- A robot's electronics sit on a 4 mm aluminium tray, 320 mm wide, closing the underside of a channel 332 mm wide. This part supports the tray from below, between its ends, and ties the channel's two lips together.
- Datum: the part's centre, on the channel's centreline. M6 nuts are fixed in the lips at 143 mm to each side; their screws pass through the tray.
- Along the channel, a hand opening begins 24 mm from the datum on one side, and screw heads begin 24 mm away on the other. Both must stay free.
- Load: tray and equipment weigh 10 kg and see 3 g on rough ground; each support takes half, spread evenly.
- Crop passes below, so depth is precious.
- Outdoors. Yearly need: 300.

The load is 10 x 9.81 x 3 / 2 = 147 N, spread over 286 mm between screws, which bends the strap with 5.3 N m. A flat strip 40 mm wide and 4 mm thick has a section modulus of 107 mm³, so the stress is 49 MPa even if the tray gives no help. A folded channel would be stiffer, but would take height from the crop.

The 40 mm width leaves 4 mm to the hand opening and 4 mm to the screw heads. The strap is 320 mm long, like the tray, and has corners of R4. Two 7.5 mm holes give the M6 screws play for coated parts and three stacked hole patterns. It is laser cut from 5052-H32 and powder coated, with no bends.

The model, in build123d:

```python
"""Floor strap."""

from build123d import *

SIDES = (-1, 1)
WALL = 4
CLEAR = {3: 3.4, 4: 4.5, 5: 5.5, 6: 6.6, 8: 9}
TRAY = (670, 320)
TRAY_SCREW_Y = 143
STRAP_W = 40


def discs(points, d):
    return [Face(Wire.make_circle(d / 2, Plane((*p, 0)))) for p in points]


with BuildPart() as strap:
    with BuildSketch():
        RectangleRounded(STRAP_W, TRAY[1], 4)
        add(discs([(0, e * TRAY_SCREW_Y) for e in SIDES], CLEAR[6] + 0.9), mode=Mode.SUBTRACT)
    extrude(amount=-WALL)

result = strap.part
```
